The last reducer of a robot arm needs a housing that clamps it to the wrist and leaves its turning tool flange free.

Along the tool axis from the wrist centre, mm:
- Wrist body: face at 60, 78 in diameter, with eight M3 threads, 9 deep, on a 56 circle.
- Reducer case: 62 in diameter from 60 to 82, with matching through holes. All its clamping force must pass through it.
- Turning output: 40 in diameter up to 85, then a 32 hub, then a 50 flange whose back is at 91.5.
- Tool screws, M6 on a 40 circle, may poke up to 3 through the flange's back.
- Zeroing: a 3 mm key laid in the flange's rim slot must find a matching slot here, midway between two clamp screws.
- Reaction torque 23 N m peak.
- Workshop dust and knocks; 300 a year.

The part is round and every fit is coaxial, so it is turned from 6061-T6; milling adds only the screw seats and the zero slot.

It seats on the reducer's case at 82 mm and stops 0.3 mm short of the wrist body. The eight M3 × 35 screws therefore squeeze the case and not the housing's rim. Their heads are sunk 3.5 mm in the front face, and 7.5 mm of thread reaches the body.

The skirt is 78 mm outside, level with the body, and 62.2 mm inside. The front tapers to 66 mm and ends at 91 mm, half a millimetre behind the flange. A 33 mm hole lets the hub turn with 0.5 mm all round and keeps larger dirt out.

A recess 47 mm across and 3 mm deep leaves 3.5 mm behind the flange, so a tool's screw tips pass without touching. The zero slot is 3 mm wide and 2 mm deep.

The part in CadQuery (millimetres):

```python
"""Wrist nose."""

import cadquery as cq

CLEARANCE = {2: 2.4, 3: 3.4, 4: 4.5, 5: 5.5, 6: 6.6, 8: 9, 10: 11, 12: 13.5, 14: 15.5}
LEAD = 0.5
ZERO_KEY = 3
J6_D = 62
J6_CIRCLE = 56
J6_OUTPUT = 40
J6_CASE_L = 22
J6_OUT_X = -85
WRIST_R = 39
WRIST_X = -60
WRIST_NOSE_X = -91
WRIST_NOSE_R = 33
FLANGE_HUB = 32
NOSE_RELIEF_D = 47
NOSE_RELIEF = 3

NOSE_BACK, NOSE_SEAT, NOSE_END = -WRIST_X + 0.3, -WRIST_X + J6_CASE_L, -WRIST_NOSE_X
NOSE_OUTSIDE = [
    (WRIST_R - LEAD, NOSE_BACK),
    (WRIST_R, NOSE_BACK + LEAD),
    (WRIST_R, 71),
    (WRIST_R - 1.5, 72.5),
    (WRIST_NOSE_R + 2, NOSE_END - 2),
    (WRIST_NOSE_R, NOSE_END),
]
NOSE_INSIDE = [
    (NOSE_RELIEF_D / 2, NOSE_END),
    (NOSE_RELIEF_D / 2, NOSE_END - NOSE_RELIEF),
    (FLANGE_HUB / 2 + 0.5, NOSE_END - NOSE_RELIEF),
    (FLANGE_HUB / 2 + 0.5, -J6_OUT_X + 1),
    (J6_OUTPUT / 2 + 1, -J6_OUT_X + 1),
    (J6_OUTPUT / 2 + 1, NOSE_SEAT),
    (J6_D / 2 + 0.1, NOSE_SEAT),
    (J6_D / 2 + 0.1, NOSE_BACK + LEAD),
    (J6_D / 2 + 0.1 + LEAD, NOSE_BACK),
]

nose = (
    cq.Workplane("XZ")
    .polyline(NOSE_OUTSIDE + NOSE_INSIDE)
    .close()
    .revolve(360, (0, 0, 0), (0, 1, 0))
)

# NOSE_SINKS and NOSE_HOLES
nose = (
    nose.faces(">Z")
    .workplane(origin=(0, 0, NOSE_END))
    .polarArray(J6_CIRCLE / 2, 22.5, 360, 8)
    .cboreHole(CLEARANCE[3], 6, 3.5)
)

# NOSE_ZERO_SLOT
nose = (
    nose.faces(">Z")
    .workplane(origin=(0, 0, NOSE_END))
    .center(0, (NOSE_RELIEF_D / 2 + WRIST_NOSE_R) / 2 + 1)
    .slot2D(WRIST_NOSE_R - NOSE_RELIEF_D / 2 + 4 + ZERO_KEY, ZERO_KEY, 90)
    .cutBlind(-2)
)

result = nose
```
